Between the elbow joint of a collaborative arm and its forearm sits a hollow corner piece that turns the load through 90° and lets two 3 mm cores and a 3.2 mm cable through. From the point where the two axes cross, the joint's 110.9 mm spigot enters a face at 75 mm, 11 mm deep, with eight radial M4 threads 5.1 mm from the face, and the forearm's 79.9 mm spigot a face at 87 mm, 14 mm deep, with twelve 6.6 mm from the face, both rings set half a pitch off the plane of the two axes; a 2 mm rubber band covers each ring of screws. The side away from the joint stays open for threading the cables, under a cover whose plane lies 24 mm behind the crossing at the wall opposite the forearm, 64 mm out, and tilts 19° deeper toward the forearm, with M2.5 threads 57 mm out opposite the forearm and 8 mm toward it, 52 mm to either side; the joint peaks at 157 N m, coolant mist is about, and 100 are needed a year.

Three openings and a hollow inside call for a casting. At 100 a year that means sand, with one core, in A356.

The body is a drum of 128 mm with a 91 mm neck for the forearm, both with 4.5 mm walls. The load turns the corner where the neck leaves the drum, so that edge is blended with a 16 mm radius.

Behind each mouth the wall steps inward by 4 mm, which backs up the bored seat. Besides the screw holes, only the mouths and the cover's face are machined.

The three 10 mm lugs for the cover's screws stand square to its tilted face, and so lean away from the wall. Plain round lugs would leave it 4 to 7 mm below the face, and the slit behind them, at most 1.4 mm wide, would be too thin for the core's sand. So each lug runs solid into the wall over its whole 11 mm.

The joint's torque puts 157/(8·0.0555) = 354 N on each of its eight screws. At the forearm the same moment bends the spigot, and the worst of twelve M4 sees 2·157/(12·0.04) = 654 N.

The outside of each mouth is cut back, by 3 mm at the joint and 1 mm at the forearm, so the rubber band has a seat and can't wander.

CAD program (build123d, mm):

```python
"""Elbow casting."""

import math
from functools import cache
from typing import NamedTuple
from build123d import *

PITCH = {2.5: 0.45, 3: 0.5, 4: 0.7, 5: 0.8, 6: 1, 8: 1.25, 16: 1.5, 22: 1.5, 25: 1.5}
CLEARANCE = {2.5: 2.9, 3: 3.4, 4: 4.5, 5: 5.5, 6: 6.6, 8: 9}
LEAD_IN = 0.5
SUNK = 0.4  # countersunk heads lie this far under the surface
DOWN = (0, 0, -1)


class Mouth(NamedTuple):
    """The socket that takes a spigot; radial screws hold the two together, under a rubber band."""
    r: float
    seat: float
    bore: float
    depth: float
    m: float
    screw: float
    count: int


MIDDLE_MOUTH = Mouth(r=62, seat=61, bore=55.5, depth=11, m=4, screw=12, count=8)
SMALL_MOUTH = Mouth(r=45.5, seat=44.5, bore=40, depth=9, m=3, screw=10, count=6)
FOREARM_MOUTH = SMALL_MOUTH._replace(depth=14, m=4, screw=12, count=12)  # the forearm's root bears the elbow's whole moment
MOUTH_SHOULDER = 4


class Skin(NamedTuple):
    """A drum about z with the joint's mouth at +front and a rounded end at -back; the forearm's neck leaves it along +x. The axes cross at the origin."""
    r: float
    front: float
    back: float
    corner: float
    rim: float
    mouth: Mouth
    reach: float
    blend: float
    wall: float
    lugs: tuple
    edge: float = 0  # for the cover alone, unused here


CAP_SLANT = 19
CROWN = 6
CAP_GAP = 1
LUG_D, LUG_DEPTH, CAP_M, CAP_SEAT, CAP_SCREW = 10, 11, 2.5, 2.5, 8
ELBOW_SKIN = Skin(r=64, front=75, back=73, corner=37, rim=24, mouth=FOREARM_MOUTH, reach=87, blend=16, wall=4.5, lugs=((-57, 0), (8, 52), (8, -52)))


class Bore(NamedTuple):
    """A hole from a point on the surface. m: the thread's size; sink: the countersink's diameter."""
    at: tuple
    along: tuple
    d: float
    depth: float
    through: bool = True
    m: float = 0
    sink: float = 0
    reamed: bool = False


def clear(at, along, m, depth, sunk=False):
    return Bore(tuple(at), tuple(along), CLEARANCE[m], depth, sink=2.24 * m + 2 * SUNK if sunk else 0)


def tapped(at, along, m, depth, through=False):
    return Bore(tuple(at), tuple(along), m, depth, through, m)


def tap_drill(m):
    return round(m - PITCH[m] + 0.001, 2 if m < 3 else 1)


def drill_depth(hole):
    """The depth of the full diameter of a blind hole."""
    return hole.depth + (3 * PITCH[hole.m] if hole.m else 1 if hole.reamed else 0)


def polar(r, angle):
    return r * math.cos(math.radians(angle)), r * math.sin(math.radians(angle))


def moved_holes(place, holes):
    return [h._replace(at=tuple(point(place, *h.at)), along=tuple(way(place, h.along))) for h in holes]


def point(frame, x=0, y=0, z=0):
    return (frame * Pos(x, y, z)).position


def way(frame, direction):
    return point(frame, *direction) - frame.position


class Blend(float):
    """The radius of a rounded corner of a profile."""


def broken(profile):
    """A profile of (r, z) corners in which a third number is a chamfer, unless it is a Blend."""
    points = []
    for before, corner, after in zip(profile[-1:] + profile[:-1], profile, profile[1:] + profile[:1]):
        here = Vector(*corner[:2])
        points += [tuple(here + (Vector(*other[:2]) - here).normalized() * corner[2])[:2] for other in (before, after)] if len(corner) > 2 and not isinstance(corner[2], Blend) else [corner]
    return points


def turn(profile, mode=Mode.ADD, at=Location()):
    """Revolves an (r, z) profile about the z axis of a place."""
    plane = Plane(at * Plane.XZ.location)
    with BuildSketch(plane) as section:
        Polygon(*(corner[:2] for corner in broken(profile)), align=None)
        for r, z, radius in (corner for corner in broken(profile) if len(corner) > 2):
            fillet(section.vertices().sort_by_distance((r, z, 0))[0], radius)
    return revolve(section.sketch, Axis(plane.origin, plane.y_dir), mode=mode)


def ring(d, bore, z0, z1, mode=Mode.ADD, at=Location()):
    return turn([(bore / 2, z0), (d / 2, z0), (d / 2, z1), (bore / 2, z1)], mode, at)


def drill(holes):
    """Cuts holes: threads plain at their major diameter, blind ones down to the drill's point."""
    cutters = []
    for h in holes:
        r, lead = h.d / 2, 0.6
        mouth = [(0, -lead), (h.sink / 2, -lead), (h.sink / 2, 0), (r, h.sink / 2 - r)] if h.sink else [(0, -lead), (r, -lead)]
        core, deep = tap_drill(h.m) / 2 if h.m else r, drill_depth(h)
        end = [(r, h.depth + lead), (0, h.depth + lead)] if h.through else [*([(r, h.depth), (core, h.depth)] if h.m else []), (core, deep), (0, deep + 0.6 * core)]
        cutters.append(turn(mouth + end, Mode.PRIVATE, Plane(h.at, z_dir=h.along).location))
    add(cutters, mode=Mode.SUBTRACT)


def mouth_of(skin):
    """The end face of the neck, with z pointing into it."""
    return Pos(skin.reach, 0, 0) * Rot(0, -90, 0)


def radial(mouth, r):
    return [((*polar(r, a), mouth.depth / 2 - SUNK), (*polar(-1, a), 0)) for a in (360 * (k + 0.5) / mouth.count for k in range(mouth.count))]


def mouth_holes(mouth, at):
    return moved_holes(at, [clear(p, inward, mouth.m, mouth.seat - mouth.bore, sunk=True) for p, inward in radial(mouth, mouth.seat)])


def cut_mouth(mouth, at, outside=150):
    """Faces a mouth, and cuts the band's seat outside it and the spigot's bore inside."""
    turn([(0, -60), (outside, -60), (outside, mouth.depth), (mouth.seat, mouth.depth), (mouth.seat, 0), (mouth.bore + LEAD_IN, 0),
          (mouth.bore, LEAD_IN), (mouth.bore, mouth.depth), (0, mouth.depth)], Mode.SUBTRACT, at)


@cache
def drum(skin, wall=0):
    """The outer body, its two open ends left long; with a wall, the room inside it."""
    r, back, extra = skin.r - wall, skin.back - wall, 30
    with BuildPart() as body:
        with BuildSketch(Plane.XZ.rotated((0, 0, 180))) as section:
            with BuildLine():
                Polyline((r, CROWN - back), (r, skin.front + extra), (0, skin.front + extra), (0, -back))
                TangentArc((0, -back), (r, CROWN - back), tangent=(1, 0))
            make_face()
            fillet(section.vertices().group_by(Axis.X)[-1].sort_by(Axis.Y)[0], skin.corner - wall)
        revolve(axis=Axis.Z)
        with BuildSketch(Plane.YZ):
            Circle(skin.mouth.r - wall)
        extrude(amount=skin.reach + extra)
        if not wall:
            fillet([e for e in body.edges(Select.NEW) if e.geom_type not in (GeomType.LINE, GeomType.CIRCLE)], skin.blend)
    return body.part


def rim_of(skin):
    """The slanted face that the cap sits on, with z pointing out of the housing."""
    return Plane((-skin.r, 0, -skin.rim), x_dir=(polar(1, CAP_SLANT)[0], 0, -polar(1, CAP_SLANT)[1]), z_dir=(-polar(1, CAP_SLANT)[1], 0, -polar(1, CAP_SLANT)[0]))


def lug_places(skin, out=1):
    """On the slanted face; out scales their distance from the drum's axis."""
    return [((out * x + skin.r) / math.cos(math.radians(CAP_SLANT)), out * y) for x, y in skin.lugs]


@cache
def room(skin, wall):
    """The inside of the casting, less the lugs of the cover's screws and the ring behind the neck's mouth."""
    mouth = skin.mouth
    with BuildPart() as inside:
        add(drum(skin, wall))
        # The lugs lean away from the wall, so each runs out into it and leaves no slit for the core to fill
        with BuildSketch(rim_of(skin).offset(-LUG_DEPTH)):
            for lug, beyond in zip(lug_places(skin), lug_places(skin, 1.2)):
                SlotCenterPoint(beyond, lug, LUG_D)
        extrude(amount=LUG_DEPTH + 40, dir=rim_of(skin).z_dir, mode=Mode.SUBTRACT)
        if wall == skin.wall:
            ring(2 * mouth.r, 2 * (mouth.bore - MOUTH_SHOULDER), -40, mouth.depth + MOUTH_SHOULDER, Mode.SUBTRACT, mouth_of(skin))
    return inside.part


def lug_holes(skin):
    return moved_holes(rim_of(skin).location, [tapped((x, y, 0), DOWN, CAP_M, CAP_SCREW - CAP_SEAT - CAP_GAP + 1.2) for x, y in lug_places(skin)])


ELBOW_MOUTH_AT = Pos(0, 0, ELBOW_SKIN.front) * Rot(180, 0, 0)


@cache
def elbow_room():
    with BuildPart() as inside:
        add(room(ELBOW_SKIN, ELBOW_SKIN.wall))
        ring(2 * ELBOW_SKIN.r, 2 * (MIDDLE_MOUTH.bore - MOUTH_SHOULDER), -40, MIDDLE_MOUTH.depth + MOUTH_SHOULDER, Mode.SUBTRACT, ELBOW_MOUTH_AT)
    return inside.part


skin = ELBOW_SKIN
with BuildPart() as part:
    add(drum(skin))
    add(elbow_room(), mode=Mode.SUBTRACT)
    split(bisect_by=rim_of(skin), keep=Keep.BOTTOM)
    cut_mouth(skin.mouth, mouth_of(skin))
    cut_mouth(MIDDLE_MOUTH, ELBOW_MOUTH_AT)
    drill([*mouth_holes(skin.mouth, mouth_of(skin)), *mouth_holes(MIDDLE_MOUTH, ELBOW_MOUTH_AT), *lug_holes(skin)])

result = part.part
```
